Rear arm of a spraying drone, carrying a rotor at its outer end. Datum: the rotor's upright axis; x outboard along the arm.
- Rotor clamp, bore 40.3 mm, from x = -48 to 48. The arm must end by x = 40 to leave room for a lamp. M4 locating screws enter both sides at x = 0.
- Power cables go up at x = -32 (20 mm). At x = 0, lamp wires go up and an M8 hose fitting goes down.
- Antenna cables leave above and below at x = -478, through 9 mm grommets.
- Hinge ring, bore 40.4 mm, at x = -647, with two M4 screws 50° above and below the -y side.
- End support, same bore, x = -770 to -744, with two M3 screws from -y at x = -750, z = ±7.
- The cable bundle leaves the inboard end and swings toward +y as the arm folds 30°.
- Load: 212 N upward at the rotor.
- 3,000 a year, outdoors.

The bores call for a round 40 mm arm, and everything else is holes, so I saw it from drawn tube: 808 mm long, from x = -770 to 38.

Bending peaks at the hinge: 212 N × 0.647 m = 137 N·m. With a 1.5 mm wall the section modulus is 1,683 mm³, which gives 81 MPa, or about 90 MPa through the two screw holes. The antenna holes cut the top and bottom: about 85 MPa there, perhaps 200 MPa at their edges. 7075-T6 yields near 500 MPa.

The cables need a way out as the arm folds. A slot 24 mm high runs 85 mm in from the inboard end, on the +y side only. There it sits at mid-height, where upward bending stresses the wall least, and costs about 6% of the stiffness.

The passages at the rotor and the antennas are drilled straight through both walls in one jig. Anodising protects the surface.

The part in CadQuery (millimetres):

```python
"""Rear tube."""

import cadquery as cq

REAR_REACH = 647
SIDES = (1, -1)
TUBE_D, TUBE_WALL, TUBE_PAST = 40, 1.5, 38
RING_SCREW_ANGLE = 50
TAIL_L, TAIL_SLOT_L, TAIL_SLOT_W = 123, 85, 24  # the slot lets the harness out as the arm folds
SHOE_L = 26
SHOE_SCREW = (7, 7)
ANTENNA_X = -478
COAX_HOLE_D = 9
CABLE_HOLE_X, CABLE_HOLE_D, HOSE_HOLE_D = -32, 20, 9
REAR_TUBE_END = -REAR_REACH - TAIL_L
SHOE_X = REAR_TUBE_END + SHOE_L / 2

tube = (
    cq.Workplane("YZ", origin=(REAR_TUBE_END, 0, 0))
    .circle(TUBE_D / 2)
    .circle(TUBE_D / 2 - TUBE_WALL)
    .extrude(TUBE_PAST - REAR_TUBE_END)
)
tail_slot = (
    cq.Workplane("XZ", origin=(REAR_TUBE_END, 0, 0))
    .slot2D(2 * TAIL_SLOT_L, TAIL_SLOT_W)
    .extrude(-TUBE_D)
)
tube = tube.cut(tail_slot)

for x, d in ((CABLE_HOLE_X, CABLE_HOLE_D), (0, HOSE_HOLE_D), (ANTENNA_X, COAX_HOLE_D)):
    tube = tube.cut(cq.Workplane("XY", origin=(x, 0, 0)).circle(d / 2).extrude(TUBE_D, both=True))

side_holes = cq.Workplane("XZ").circle(4.1 / 2).extrude(TUBE_D, both=True)
tube = tube.cut(side_holes)

ring_hole = cq.Workplane("XZ", origin=(-REAR_REACH, 0, 0)).circle(4.2 / 2).extrude(TUBE_D)
for s in SIDES:
    tube = tube.cut(ring_hole.rotate((0, 0, 0), (1, 0, 0), s * RING_SCREW_ANGLE))

shoe_holes = (
    cq.Workplane("XZ")
    .pushPoints([(SHOE_X + SHOE_SCREW[0], s * SHOE_SCREW[1]) for s in SIDES])
    .circle(3.2 / 2)
    .extrude(TUBE_D)
)
tube = tube.cut(shoe_holes)

result = tube
```
